This piece turns the pull of a bicycle brake's arm into thrust on a pad. Distances run outboard from the plane of the resting balls. Three 3.97 mm balls at 8 mm radius roll between it and a fixed ramp; it must advance 1.25 mm in 36°. It turns in a 22 mm housing bore, open to road dirt on the pad side, and in a 10 mm bush from 4.5 to 10.5 mm. The arm brings 7.7 N m. Its hub lies from 15 to 19 mm, has 24 serrations 8.15 to 8.95 mm across, less three teeth where this piece's gaps are filled, and is held against a 1 mm washer of 9 mm bore by an M8 x 0.75 nut. An M6 x 1 adjusting screw runs through the middle, has a 4.7 mm tail from 9 mm on, carries 3,000 N and travels 2 mm; its 7 mm collar must stop at -1.2 mm. The pad's foot has an 8 mm hub that reaches to -2.3 mm. Quantity: 200,000 a year.

Hard tracks, a true journal and threads that must not be brittle meet in one piece. It is 16MnCr5, metal injection moulded with its tracks and serration, then threaded inside and out. It is case hardened from face to shoulder with the threads masked, and the journal is ground to 9.96 mm.

The tracks slope 14° and give half of the lift; the fixed ramp gives the rest. The 21.7 mm flange keeps a full round edge on the pad side, with 0.15 mm to the bore, so that it shields the greased balls. Three pockets behind it hold grease.

The arm's torque is hardest on the serration's root, 8.1 mm outside and 5 mm inside: 16 × 7,700 × 8.1 / (π × (8.1⁴ - 5⁴)) = 86 MPa. The filled gaps let the arm go on only in time with the tracks. A stepped recess in the face takes the foot's hub and stops the screw's collar. The M6 thread is 10.5 mm long.

The model, in FreeCAD:

```python
"""Drive cam. z runs inboard, and the plane of the resting balls is z = -10."""

import math
import FreeCAD as App
import Part
from FreeCAD import Vector

BALL_Z = -10
BALL_START = 39
TRACK_D, TRACK_LIFT, TRACK_R, TRACK_SLOPE, SWING = 4.08, 0.04, 8, 14, 36
TRACK_ARC = SWING / 2 + 3  # the arm meets its stop before the balls reach the tracks' ends
LEAD = math.tau * TRACK_R * math.tan(math.radians(TRACK_SLOPE))
SCALLOP_R = 7
SCALLOP_AT = 13.9
CAM_D, CAM_FACE, CAM_BACK, CAM_SHIELD = 21.7, -5.7, -9.7, 1.2  # the cam's round face shuts the greased ramp off from the pad pocket
BUSH_BORE = 10
SHAFT_D, SHAFT_END, JOURNAL_FROM, ROOT_R = BUSH_BORE - 0.04, -34.5, -10.3, 5.15
ROOT_FILLET = 0.5
TEETH = 24
TOOTH_ROOT = 8.1
TOOTH_TIP = 8.9
TOOTH_END = -28.6
TOOTH_DRAFT = 0.3
NUT_D = 8
NUT_RELIEF_D, NUT_RELIEF_W = 7, 1.3
THRUST_T = 1
ARM_IN = -24.5
ARM_SEAT = ARM_IN - 0.5  # the washer lies in a recess of the arm
SHOULDER = ARM_SEAT + THRUST_T
SCREW_D = 6
CAM_BORE, CAM_THREAD, COLLAR_SEAT = 5, (-10.5, -21), -8.8
CAM_RECESS = [(4.25, CAM_FACE), (4.2, -8.1), (3.7, -8.1), (3.7, COLLAR_SEAT)]


def profile(corners):
    """An open line in the xz plane, through corners (r, z)."""
    return Part.makePolygon([Vector(r, 0, z) for r, z in corners])


def turned(corners):
    """A body of revolution about z, from corners (r, z)."""
    face = Part.Face(profile(corners + corners[:1]))
    return face.revolve(Vector(0, 0, 0), Vector(0, 0, 1), 360)


def inset(corners, distance):
    """The corners of a counterclockwise polygon with each side moved inward."""
    normals = []
    for (x0, y0), (x1, y1) in zip(corners, corners[1:] + corners[:1]):
        length = math.hypot(x1 - x0, y1 - y0)
        normals.append(((y0 - y1) / length, (x1 - x0) / length))
    moved = []
    for i, (x, y) in enumerate(corners):
        (ax, ay), (bx, by) = normals[i - 1], normals[i]
        scale = distance / (1 + ax * bx + ay * by)
        moved.append((x + scale * (ax + bx), y + scale * (ay + by)))
    return moved


def drafted(corners, z, end, angle):
    """A prism along z that narrows from z to its end."""
    narrow = inset(corners, abs(end - z) * math.tan(math.radians(angle)))
    first = [Vector(x, y, z) for x, y in corners]
    last = [Vector(x, y, end) for x, y in narrow]
    loops = [first, last]
    for i in range(len(first)):
        loops.append([first[i - 1], first[i], last[i], last[i - 1]])
    faces = [Part.Face(Part.makePolygon(loop + loop[:1])) for loop in loops]
    return Part.Solid(Part.Shell(faces))


def serration():
    """The corners of the teeth that key the arm to the cam. One gap a track is filled, so that the arm goes on in time only."""
    third = (TOOTH_TIP, TOOTH_TIP) + (TOOTH_ROOT, TOOTH_TIP) * (TEETH // 3 - 1)
    return [
        (d / 2 * math.cos(math.pi / TEETH * k), d / 2 * math.sin(math.pi / TEETH * k))
        for k, d in enumerate(third * 3)
    ]


def ball_track():
    """The room that a ball sweeps in the cam."""
    places = [
        Vector(
            TRACK_R * math.cos(math.radians(a)),
            TRACK_R * math.sin(math.radians(a)),
            BALL_Z - TRACK_LIFT - LEAD * a / 360,
        )
        for a in (0, TRACK_ARC / 2, TRACK_ARC)
    ]
    path = Part.Arc(*places).toShape()
    circle = path.Curve
    start = path.tangentAt(path.FirstParameter)
    end = path.tangentAt(path.LastParameter)
    section = Part.Face(Part.Wire(Part.makeCircle(TRACK_D / 2, places[0], start)))
    track = section.revolve(circle.Center, circle.Axis, math.degrees(path.Length / circle.Radius))
    for place, out in ((places[0], start * -1), (places[2], end)):
        track = track.fuse(Part.makeSphere(TRACK_D / 2, place, out, 0, 90, 360))
    return track


relief = TOOTH_END - NUT_RELIEF_W

# cam and shaft
head = profile([
    (0, CAM_FACE),
    (CAM_D / 2, CAM_FACE),
    (CAM_D / 2 - 0.05, CAM_BACK),
    (ROOT_R + ROOT_FILLET, CAM_BACK),
])
sag = ROOT_FILLET * (1 - math.sqrt(0.5))
root = Part.Arc(
    Vector(ROOT_R + ROOT_FILLET, 0, CAM_BACK),
    Vector(ROOT_R + sag, 0, CAM_BACK - sag),
    Vector(ROOT_R, 0, CAM_BACK - ROOT_FILLET),
).toShape()
shaft = profile([
    (ROOT_R, CAM_BACK - ROOT_FILLET),
    (ROOT_R, JOURNAL_FROM),
    (SHAFT_D / 2, JOURNAL_FROM),
    (SHAFT_D / 2, SHOULDER),
    (NUT_RELIEF_D / 2, SHOULDER),
    (NUT_RELIEF_D / 2, relief),
    (NUT_D / 2, relief),
    (NUT_D / 2, SHAFT_END + 0.5),
    (NUT_D / 2 - 0.5, SHAFT_END),
    (0, SHAFT_END),
    (0, CAM_FACE),
])
outline = Part.Wire(head.Edges + [root] + shaft.Edges)
cam = Part.Face(outline).revolve(Vector(0, 0, 0), Vector(0, 0, 1), 360)

# serration
lead_in = turned([
    (0, SHOULDER),
    (SHAFT_D / 2, SHOULDER),
    (SHAFT_D / 2, TOOTH_END + 1),
    (TOOTH_ROOT / 2 + 0.1, TOOTH_END),
    (0, TOOTH_END),
])
cam = cam.fuse(drafted(serration(), SHOULDER, TOOTH_END, TOOTH_DRAFT).common(lead_in))

# bore
cam = cam.cut(turned([
    (0, CAM_FACE),
    *CAM_RECESS,
    (SCREW_D / 2 + 0.15, COLLAR_SEAT),
    (SCREW_D / 2 + 0.1, CAM_THREAD[0]),
    (SCREW_D / 2, CAM_THREAD[0]),
    (SCREW_D / 2, CAM_THREAD[1]),
    (CAM_BORE / 2, CAM_THREAD[1]),
    (CAM_BORE / 2, SHAFT_END),
    (0, SHAFT_END),
]))

# grease pockets
depth = CAM_FACE - CAM_BACK
scallop = Part.makeCone(
    SCALLOP_R + 0.05, SCALLOP_R, depth, Vector(SCALLOP_AT, 0, CAM_FACE - CAM_SHIELD - depth)
)
for k in range(3):
    cam = cam.cut(scallop.rotated(Vector(0, 0, 0), Vector(0, 0, 1), BALL_START + TRACK_ARC / 2 + 60 + 120 * k))

# ball tracks
track = ball_track()
for k in range(3):
    cam = cam.cut(track.rotated(Vector(0, 0, 0), Vector(0, 0, 1), BALL_START + 120 * k))

result = cam.removeSplitter()
Part.show(result)
```
